Each outer wing of a survey drone plugs onto the centre wing by one load-bearing member. The outer spar leaves the centre spar's line at 4.1 degrees, dihedral and sweep together. Measure from where the two lines cross.

- Inboard is a carbon sleeve with a 20.2 mm bore. Its mouth is 4 mm from the crossing, and the member must slide in it.
- Outboard, the wing's root rib has a 20.3 mm bore that starts 4 mm from the crossing. A 3 mm cross pin passes at 17 mm.
- Two more ribs stand 113 and 244 mm out, each bored 20.2 mm.
- The outer spar is a carbon tube 15.7 mm across. It begins 170 mm out and must be bonded to this member.
- Bending at the crossing reaches 45 N m.
- The same piece should serve left and right wings. 200 a year.

I use a 20 x 2 mm tube of 6061-T6, bent once. A straight carbon tube can't follow the angle, and a milled elbow with two glued tubes would put joints where the moment is greatest.

The section modulus is 464 mm³, so 45 N m gives 97 MPa, well under the alloy's yield. The bend has a radius of 100 mm. At 4.1 degrees it takes up only 3.6 mm each side of the crossing, so it stays outside both bores.

The tube runs 200 mm inboard, ten diameters, for a stiff sliding fit. Outboard it runs 250 mm, just past the rib at 244 mm. The carbon spar then has 80 mm of glued lap in the 16 mm bore.

The cross-pin hole lies in the plane of the bend, so the piece can be turned over for the other wing. The ends are chamfered.

CAD program (CadQuery, mm):

```python
"""Joiner. Bent once, for the dihedral and the spar's sweep. It slides into the centre spar, along -x from the bend."""

import math
import cadquery as cq

DOWEL = 3
DOWEL_PLAY = 0.1
DIHEDRAL = 1.9
JOINER_D = 20
JOINER_WALL = 2
JOINER_IN = 200
JOINER_OUT = 250
JOINER_R = 100
JOINER_PIN_AT = 17
JOINER_PIN = 28
OUTER_SPAR_TO = 495
OUTER_SPAR_DROP = 1.4
HINGE_SWEEP = 3.7


def tan(degrees):
    return math.tan(math.radians(degrees))


SPAR_WAY = cq.Vector(-tan(HINGE_SWEEP), 1, -OUTER_SPAR_DROP / OUTER_SPAR_TO)  # in the outer wing's frame
CENTRE_WAY = cq.Vector(0, math.cos(math.radians(DIHEDRAL)), -math.sin(math.radians(DIHEDRAL)))  # the centre spar, in the same frame
JOINER_BEND = math.degrees(SPAR_WAY.getAngle(CENTRE_WAY))

half = JOINER_R * tan(JOINER_BEND / 2)
out = cq.Vector(math.cos(math.radians(JOINER_BEND)), math.sin(math.radians(JOINER_BEND)), 0)

path = (
    cq.Workplane("XY")
    .moveTo(-JOINER_IN, 0)
    .lineTo(-half, 0)
    .tangentArcPoint((half * out.x, half * out.y), relative=False)
    .lineTo(JOINER_OUT * out.x, JOINER_OUT * out.y)
    .wire()
)
joiner = (
    cq.Workplane("YZ", origin=(-JOINER_IN, 0, 0))
    .circle(JOINER_D / 2)
    .circle(JOINER_D / 2 - JOINER_WALL)
    .sweep(path)
)
joiner = joiner.faces("%PLANE").edges(cq.selectors.RadiusNthSelector(-1)).chamfer(0.5)

# in the plane of its bend, so that one joiner serves both wings
joiner_hole = (
    cq.Workplane("XZ", origin=(JOINER_PIN_AT, 0, 0))
    .circle((DOWEL + DOWEL_PLAY) / 2)
    .extrude(JOINER_PIN / 2, both=True)
    .rotate((0, 0, 0), (0, 0, 1), JOINER_BEND)
)

result = joiner.cut(joiner_hole)
```
